- Holds the gearmotor that makes a figure's flanks breathe, in the middle of a steel truss.
- Datum: the motor's shaft, which runs along the body.
- Support: two tubes along the body, with facing sides 340 mm apart and 40 mm high, centred 180 mm below the datum.
- Gearmotor: 2 kg, 10 mm shaft, four M6 threads on a 46 mm square. Its flat face lies against the bracket.
- A home switch with an M8 x 1 thread sits 50 mm straight above the shaft and must be adjustable lengthwise.
- Torque about the shaft: 22.5 N m at most.
- Cranks: one on each end of the shaft, with its pin 12 mm off the axis. Their rods lie level across the body, 138 mm apart along the shaft, and push opposite ways. The front crank sweeps a circle of 57 mm radius, 13 mm ahead of the gearmotor's flat face.
- Damp, painted.
- 12 a year.

The torque acts in the plane of a plate set across the body, and over 340 mm it loads the two tubes with only 22.5 / 0.34 = 66 N. The rods load the plate far more. At full torque each pushes with 22.5 / (2 x 0.012) = 940 N, and 138 mm apart they twist the plate about an upright axis with 130 N m. That puts 130 / 0.34 = 380 N along the body on each foot, and 380 x 0.18 = 68 N m on the top of each leg, if the feet are free to turn.

A 5 mm plate of mild steel is too weak for this: 68 N m on a leg 45 mm wide gives about 365 MPa, and mild steel yields at 235 MPa. The plate is therefore 8 mm thick, in S355, which yields at 355 MPa, and its legs bend at about 140 MPa. Even if one flank sticks and its rod takes the whole 1875 N, they bend at about 215 MPa. The four M6 screws have button heads, 3.3 mm high, which leave 13 - 8 - 3.3 = 1.7 mm to the front crank. A single flat plate is then enough, with no folds or ribs.

Its outline is a triangle with a blunt top. Two legs, about 37 to 45 mm wide, run from the motor down to the tubes, and a 35 mm strip joins their feet. The middle is cut out: it would help against the rods' twist, but the 8 mm legs are strong enough without it. The feet are 33 mm high, so their welds stay on the flat of the tubes' sides.

The 8 mm plate gives the M8 x 1 switch eight turns of thread. The switch is then set by screwing it in and locking it with a nut. The shaft passes an 18 mm hole and the screws 6.6 mm holes. The laser cuts everything in one pass, and only the switch's hole is tapped afterwards.

CAD program (CadQuery, mm):

```python
"""Breath bracket."""

import cadquery as cq

SIDES = (-1, 1)  # left, right
PLATE = 5
BRACKET_PLATE = 8  # of S355, against the twist of the two rods
TUBE = 40
TRUSS_Y = 190
TRUSS_Z = (580, 940)
TRUSS_MIDDLE = sum(TRUSS_Z) / 2
MOTOR_END = 40
MOTOR_SHAFT = 10
MOTOR_HOLES = [(23 * i, 23 * j) for i in SIDES for j in SIDES]
MOTOR_SCREW = 6
HOME_SWITCH = (8, 35)
CLEAR = {3: 3.4, 4: 4.5, 6: 6.6, 10: 11, 12: 13.5, 14: 15.5}


def mirrored(half):
    """An outline from its right half, listed from the bottom up."""
    return [*half, *[(-x, y) for x, y in half[::-1]]]


def flat(outline, thickness=PLATE, corner=4):
    """A flat piece with rounded corners, its upper face at z = PLATE."""
    return (
        cq.Workplane("XY", origin=(0, 0, PLATE - thickness))
        .polyline(outline)
        .close()
        .extrude(thickness)
        .edges("|Z")
        .fillet(corner)
    )


y, low = TRUSS_Y - TUBE / 2, TRUSS_Z[0] - TRUSS_MIDDLE
switch = MOTOR_END + 10

# The gearmotor lies against the face at z = PLATE; the extra thickness is on the other side
plate = flat(mirrored([(y, low - 15), (y, low + 18), (30, switch + 14)]), BRACKET_PLATE)
window = flat(mirrored([(125, low + 20), (45, -45)]), BRACKET_PLATE)

# Shaft, screws and the home switch's thread
result = (
    plate.cut(window)
    .faces(">Z")
    .workplane(origin=(0, 0, 0))
    .pushPoints([(0, 0)])
    .hole(MOTOR_SHAFT + 8)
    .pushPoints(MOTOR_HOLES)
    .hole(CLEAR[MOTOR_SCREW])
    .pushPoints([(0, switch)])
    .hole(HOME_SWITCH[0])
)
```
